Coolant passes through the steel deck of a bench chiller at two places. At each, a fixed fitting joins an inner hose to a spout that the user turns by hand. 800 fittings a year.

Heights are from the fitting's seat on its washer.
- Deck: 1 mm thick, with a 16.3 mm hole that has a flat 7.15 mm from its centre. A rubber washer, 24 mm outside and 1.2 mm thick when squeezed, lies on top. An M16 × 1 nut, 8 mm thick, goes on below.
- Inner hose: 12 mm bore, clipped. The fitting is pushed down through deck and nut into it.
- Spout: a 10 mm stem, 8 mm long, under a 16.4 mm ring that rests on the fitting's top. It turns in a 10 × 2 mm O-ring.
- Retaining collar: M18 × 1 inside, 18 mm high, plain for the first 2.5 mm. It holds the spout's ring when its mouth seats 3 mm up and the fitting's top is at 13 mm.
- Water or glycol, -15 °C to room temperature, 0.21 bar.

The spout turns against this part and coolant wets it, so I use acetal: it slides well, does not rust and turns cleanly from bar.

A flange, 24 mm across and 3 mm thick, covers the washer and gives the collar its seat. Below it, an M16 × 1 shank 12 mm long passes washer, deck and nut and shows 1.8 mm beyond. A flat milled 7 mm from the axis stops it turning as the nut is tightened. The hose tail below is 20 mm long with two 13 mm barbs, small enough to pass hole and nut.

Above the flange is a 10 mm nose, threaded M18 × 1. Its top has a groove 13.2 mm wide and 2.6 mm deep. Round the 10 mm stem this leaves 1.6 mm for the 2 mm cord, a 20% squeeze. Below it, a 10.3 mm hole guides the stem and is 1 mm deeper than the stem is long, so the spout rests on its ring.

From there down the bore is 8 mm.

The part in build123d (millimetres):

```python
"""Port body."""

import math
from build123d import *

DOWN = (Align.CENTER, Align.CENTER, Align.MAX)
HOSE = 12
TAIL_L = 20
FLANGE_D = 24
PORT_FLANGE = 3
SHANK_D = 16
SHANK_L = 12
NOSE_D = 18
NOSE_L = 10
SHANK_FLAT = 7
NOSE_TOP = PORT_FLANGE + NOSE_L
GLAND_D, GLAND_H, STEM_L, STEM_PLAY = 13.2, 2.6, 8, 0.3  # squeezes a metric 10 x 2 O-ring by 20%
SPOUT_D = 10


def turned(outline):
    """A body of revolution about z from (radius, z) corners."""
    with BuildPart() as body:
        with BuildSketch(Plane.XZ):
            Polygon(*outline, align=None)
        revolve(axis=Axis.Z)
    return body.part


def barbs(hose, root):
    """Outline of a hose tail that hangs from z = root, down to its tip."""
    r, tip = hose / 2, root - TAIL_L
    teeth = [p for z in (tip + 10, tip + 5) for p in ((r, z + 1), (r + 0.5, z), (r, z - 3))]
    return [(r, root), *teeth, (r - 0.4, tip)]


def shank_flat():
    with Locations((0, SHANK_FLAT + 1)):
        Box(SHANK_D, 2, SHANK_L, align=DOWN, mode=Mode.SUBTRACT)


def threaded(d, root, tip):
    """Outline of a threaded end from its shoulder to its chamfered tip."""
    return [(d / 2, root), (d / 2, tip - math.copysign(0.7, tip - root)), (d / 2 - 0.7, tip)]


bore = HOSE / 2 - 2
with BuildPart() as body:
    add(turned([(bore, NOSE_TOP), *threaded(NOSE_D, PORT_FLANGE, NOSE_TOP)[::-1], (FLANGE_D / 2, PORT_FLANGE), (FLANGE_D / 2, 0),
                *threaded(SHANK_D, 0, -SHANK_L), *barbs(HOSE, -SHANK_L), (bore, -SHANK_L - TAIL_L)]))
    with Locations((0, 0, NOSE_TOP)):
        CounterBoreHole((SPOUT_D + STEM_PLAY) / 2, GLAND_D / 2, GLAND_H, STEM_L + 1)
    shank_flat()

result = body.part
```
